Below the chassis of a driverless vehicle, this part closes one long side against feet and chips, at a rate of 400 a year. Measured from mid-length, centreline and floor, it covers a chassis edge 353.5 mm out and meets four upright steel lugs, 10 mm thick, whose ends face it 354 mm out at ±140 and ±310 mm along; the neighbouring skirts begin at ±382.3 mm, and M4 screws from a bumper outside pass into the lugs at ±140 mm, 37 mm up. It must stay below a scanner's view that starts 122 mm up, clear the floor by 20 mm, and take 100 N knocks between lugs.

Nothing here needs a fold, so the skirt is a flat 2 mm DC01 sheet, laser cut, welded to the lugs and then powder coated. Welding leaves no screw heads of its own on the outside.

It is 763.4 mm long, which leaves 0.6 mm to each neighbour. It reaches from 27 to 122 mm above the floor: as high as the scanner allows, so the chassis edge is hidden.

The widest clear span between lugs is 270 mm. A 100 N knock in its middle gives 100 × 270 / 8 = 3.4 N m with held ends, and over the 95 mm height that is 53 MPa, which this steel bears without a dent.

Two 5 mm holes at ±140 mm let the bumper's M4 screws through with 0.5 mm a side.

CAD program (build123d, mm):

```python
"""Side skirt."""

from collections import namedtuple
from math import radians, tan
from build123d import *

HALF_W = 356
SKIRT_Z = 27
LEDGE_Z = 122
SEAM_Y = 382
SKIRT_T = 2
EDGE_Z = 37
LUG_YS = (140, 310)
PITCH = {3: 0.5, 4: 0.7, 5: 0.8, 6: 1, 8: 1.25, 10: 1.5}
Bore = namedtuple("Bore", "at along d depth kind sink pitch", defaults=("drill", 0, 0))  # kind: drill, ream, tap (blind) or nut (tapped through)


def drill(holes):
    """Cuts the holes in the part being built: threads at their major diameter, blind and reamed holes with the drill's run-out."""
    cutters = []
    for h in holes:
        r, pitch = h.d / 2, h.pitch or PITCH.get(h.d)
        side = [(h.sink / 2, -0.3), (h.sink / 2, 0), (r, h.sink / 2 - r)] if h.sink else [(r, 0)]
        side.append((r, h.depth))
        if h.kind in ("tap", "ream"):
            under, run_out = (pitch / 2, 2 * pitch) if h.kind == "tap" else (0.1, 1)
            side += [(r - under, h.depth), (r - under, h.depth + run_out)]
        tip = side[-1][1] + (side[-1][0] / tan(radians(70)) if h.kind == "ream" else 0)
        outline = Wire.make_polygon([(x, 0, z) for x, z in [(0, side[0][1]), *side, (0, tip)]])
        cutters.append(Plane(h.at, z_dir=h.along).location * Solid.revolve(Face(outline), 360, Axis.Z))
    add(cutters, mode=Mode.SUBTRACT)


def block(x0, x1, y0, y1, z0, z1, mode=Mode.ADD):
    with Locations(((x0 + x1) / 2, (y0 + y1) / 2, (z0 + z1) / 2)):
        return Box(abs(x1 - x0), abs(y1 - y0), abs(z1 - z0), mode=mode)


with BuildPart() as skirt:
    block(HALF_W - SKIRT_T, HALF_W, 0.3 - SEAM_Y, SEAM_Y - 0.3, SKIRT_Z, LEDGE_Z)
    drill([Bore((HALF_W, side * LUG_YS[0], EDGE_Z), (-1, 0, 0), 5, SKIRT_T) for side in (-1, 1)])

result = skirt.part
```
